Beside the right eye of our robot's head we want something to bond a light face panel to. The panel needs a flat of at least 20 × 8 mm that looks straight forward, in the vertical plane through the eye's centre and outboard of the eye.

You fasten to an upright pad on the eye carrier, 16 mm wide, which looks outward and has one M3 thread, 7 mm deep. Measure from that thread's mouth: the pad ends 8 mm above and 13.5 mm below it, and the eye's centre is 35.5 mm above and 15 mm inboard, in line with the thread fore and aft. The eye is a ball of 38 mm and swivels, so stay clear of it.

Load is 25 g of panel, plus a knock of 5 N in any direction at the far end. It's for a dry lab. We build five robots a year, with one of these on each.

What matters here is a forward flat held out past a swivelling ball. I print it in PA12 powder: the plate and its leaning leg come out as one piece without tooling.

The plate begins 5.5 mm outboard of the pad, over 1.5 mm clear of the ball, and runs out to 36 mm. It tapers from 18 to 14 mm high and is 10 mm thick, with its front edges rounded 2 mm. The leg's tip stands 3 mm proud at the lower inner corner; outboard of it the flat still exceeds 20 × 8 mm.

The leg, 9 mm deep and about 4 thick, rises from a foot of 12 × 17 × 4 mm with one 3.4 mm hole. It enters the plate's underside over only 4 × 6 mm. There 5 N down at the far end gives 5 × 28 / 16 mm³ = 9 MPa. At the screw hole the worst pull, outward and down at the far top corner, gives 5 × 53 / 23 mm³ = 12 MPa. Both are low for PA12.

The part in CadQuery (millimetres):

```python
"""Right face bracket. The origin lies midway between the centres of the two eyes, x to the robot's left, y to its back, z up; the thread's mouth is at (-49, 0, -35.5)."""

import cadquery as cq

M3_CLEAR = 3.4
TRAY_TOP = -31
TRAY_T = 9
TRAY_X = 49
BRACKET_T = 4

t = BRACKET_T

bracket = (
    cq.Workplane("XZ", origin=(0, 10, 0))
    .polyline([(-TRAY_X - 5.5, -9), (-TRAY_X - 5.5, 9), (-TRAY_X - 36, 7), (-TRAY_X - 36, -7)])
    .close()
    .extrude(10)
    .edges("|Y and <X")
    .fillet(4)
    .faces("<Y")
    .edges()
    .fillet(2)
)

foot = cq.Workplane("XY", origin=(-TRAY_X - t, -6, TRAY_TOP - TRAY_T)).box(t, 12, TRAY_T + 8, centered=False)

leg = (
    cq.Workplane("XZ", origin=(0, 6, 0))
    .polyline([(-TRAY_X, TRAY_TOP + 5), (-TRAY_X - t, TRAY_TOP + 3), (-TRAY_X - t - 6, -6), (-TRAY_X - 6, -6)])
    .close()
    .extrude(9)
)

screw_hole = (
    cq.Workplane("YZ", origin=(-TRAY_X, 0, TRAY_TOP - TRAY_T / 2))
    .circle(M3_CLEAR / 2)
    .extrude(-t)
)

result = bracket.union(foot).union(leg).cut(screw_hole)
```
